Grease must stay inside a hollow reducer at the root of a robot's forearm, while two shafts pass through its middle. We need one closing piece per robot, 500 a year.

The datum is the joint face between forearm and reducer. On the forearm side is a round recess, 124 mm across and 6 mm deep, in cast aluminium. The reducer's output face has a hole of 100 mm, and so covers the recess's outer edge. On the reducer side its centre gear has a bore of 52 mm, and holds a lip seal of 40 x 52 x 5 mm that lies 10 to 15 mm from the datum. A ball bearing in the same bore begins 35 mm from it. The gear turns at up to 1,100 rpm against the forearm. A drive tube of 30 mm runs through the centre and is fed in from the forearm's side. The piece carries no load beyond the seal's drag, but no grease may pass it into the forearm.

The piece has to block a ring-shaped gap and give the seal something to run on, so I make a disc with a short tube in one piece. A single turned part has no joint to leak.

The disc is 123.94 mm across and 5.7 mm thick. It sits on the recess's floor, and is bonded there with retaining compound, which also seals it. A flush disc of 6 mm would leave nothing for tolerances: with 0.1 mm either way on both sizes, it could stand 0.2 mm proud and hold the joint open. At 5.7 mm it stays at least 0.1 mm below the joint face. The tube is 40 mm outside to suit the seal. It reaches 24 mm into the reducer, past the seal at 15 mm and still 11 mm short of the bearing. Its end tapers to 37 mm over the last 4 mm, to lead the seal's lip on as the forearm goes on. A 1 mm chamfer at 45 degrees, to 38 mm, could catch the lip. The full 40 mm still runs 5 mm past the seal.

Its 35 mm bore leaves 2.5 mm round the drive tube and a wall of the same thickness. A 4 mm chamfer at the forearm end guides the shafts in, since the fitter can't see them there.

I choose C45, which can be hardened. The seal's track runs at 2.3 m/s. In a soft track the lip would wear a groove, and marks left by turning could pump grease past the lip. So the drawing asks for a track, from 8 mm inside the datum to the taper, that is induction-hardened to at least 45 HRC and then plunge-ground to Ra 0.2 to 0.8 µm. Its wear stays a point to check in service.

The model, in build123d:

```python
"""Centre tube."""

from build123d import *

Z = Vector(0, 0, 1)
PLAY = 0.06  # off the diameter of a pilot or a running shaft
# Closes the roll reducer's output side, 0.3 clear of the joint. The seal's track is induction-hardened and plunge-ground; the taper leads the lip on
CENTRE_TUBE = ([(37, -24), (40, -20), (40, 0.3), (124 - PLAY, 0.3), (124 - PLAY, 6, -0.5)], [(35, -24), (35, 6, -4)])


def point(place, *at):
    return (place * Pos(Vector(*at))).position


def direction(place, way):
    return point(place, way) - place.position


def sketch(outline, place=Pos()):
    """A circle of that diameter, or an outline with its radii and chamfers."""
    with BuildSketch(Plane(place)) as drawn:
        if not isinstance(outline, list):
            Circle(outline / 2)
        else:
            clockwise = sum(a[0] * b[1] - a[1] * b[0] for a, b in zip(outline, outline[1:] + outline[:1])) < 0
            Polygon(*[corner[:2] for corner in outline[::-1 if clockwise else 1]], align=None)
            for u, v, size in [corner for corner in outline if corner[2:] and corner[2]]:
                corner = drawn.vertices().sort_by_distance((u, v, 0))[0]
                fillet(corner, size) if size > 0 else chamfer(corner, -size)
    return drawn.sketch


def spun(profile, place=Pos(), mode=Mode.ADD):
    """Revolves a profile about the place's z."""
    half = sketch([(d / 2, *rest) for d, *rest in profile], place * Rot(90, 0, 0))
    revolve(half, Axis(place.position, direction(place, Z)), mode=mode)


def turned(outside, inside):
    spun(outside + (inside[::-1] or [(0, outside[-1][1]), (0, outside[0][1])]))


profile = CENTRE_TUBE

with BuildPart() as piece:
    turned(*profile)

result = piece.part
```
